The 18 kg battery drawer of a rental tugger AGV needs a front that closes the rear opening, takes the hand's pull and stops the drawer when it is slammed. The opening is 245 mm wide and reaches from 35 to 274 mm above the floor. The drawer's tray, of 1.9 mm steel, ends at this part's inner face. From the centre line, a quarter-turn latch has its 12 mm spindle at 85 mm, 246 mm high, with M4 screws 16 mm to either side. A battery strap is screwed on at the centre, 230 mm high, and ends at 238 mm. A clip-in recessed pull needs a 90 × 26 mm opening. A charging socket begins 157 mm out, and the lid's top is at 290 mm. Build rate: 200 a year.

A slammed drawer should land on the frame and not on its runners, so the door is larger than the opening. It laps 19.5 mm at each side and 10 mm above, and still stays 15 mm clear of the charging socket. The lower edge stops level with the frame, at 35 mm.

It is a flat laser-cut sheet of 1.9 mm S235, the same as the tray it is welded to, so both sides of the weld heat alike. The pull sits in the middle at 256 mm height, between the strap's end and the top of the opening, where its recess has room behind it. The spindle gets a 13 mm hole. The corners are rounded to 6 mm and the edges broken by 0.3 mm, because hands meet them every time. Powder coat finishes it.

CAD program (CadQuery, mm):

```python
"""Battery door."""

import cadquery as cq

T_SKIN = 1.9
CLEAR = {3: 3.4, 4: 4.5, 5: 5.5, 6: 6.6, 8: 9}  # clearance holes, ISO 273
EDGE_BREAK = 0.3
SKIRT = 35
DOOR_HALF, DOOR_TOP, STRAP_SCREW_Z = 142, 284, 230
LATCH_X = 85
LATCH_Z = 246
LATCH_HOLES = 32
PULL, PULL_Z = (90, 26), 256
BOTH = (-1, 1)

LATCH_SCREWS = [(LATCH_X + s * LATCH_HOLES / 2, LATCH_Z) for s in BOTH]

pull = (
    cq.Workplane("XY", origin=(0, PULL_Z, 0))
    .rect(*PULL)
    .extrude(T_SKIN)
    .edges("|Z")
    .fillet(4)
)

result = (
    cq.Workplane("XY", origin=(0, (SKIRT + DOOR_TOP) / 2, 0))
    .rect(2 * DOOR_HALF, DOOR_TOP - SKIRT)
    .extrude(T_SKIN)
    .edges("|Z")
    .fillet(6)
    .cut(pull)
    # Breaks the cut edges on both faces, all but the round holes
    .faces("|Z")
    .edges()
    .chamfer(EDGE_BREAK)
    .faces(">Z")
    .workplane(origin=(0, 0, 0))
    .pushPoints([(LATCH_X, LATCH_Z)])
    .hole(13)
    .pushPoints([(0, STRAP_SCREW_Z), *LATCH_SCREWS])
    .hole(CLEAR[4])
)
```
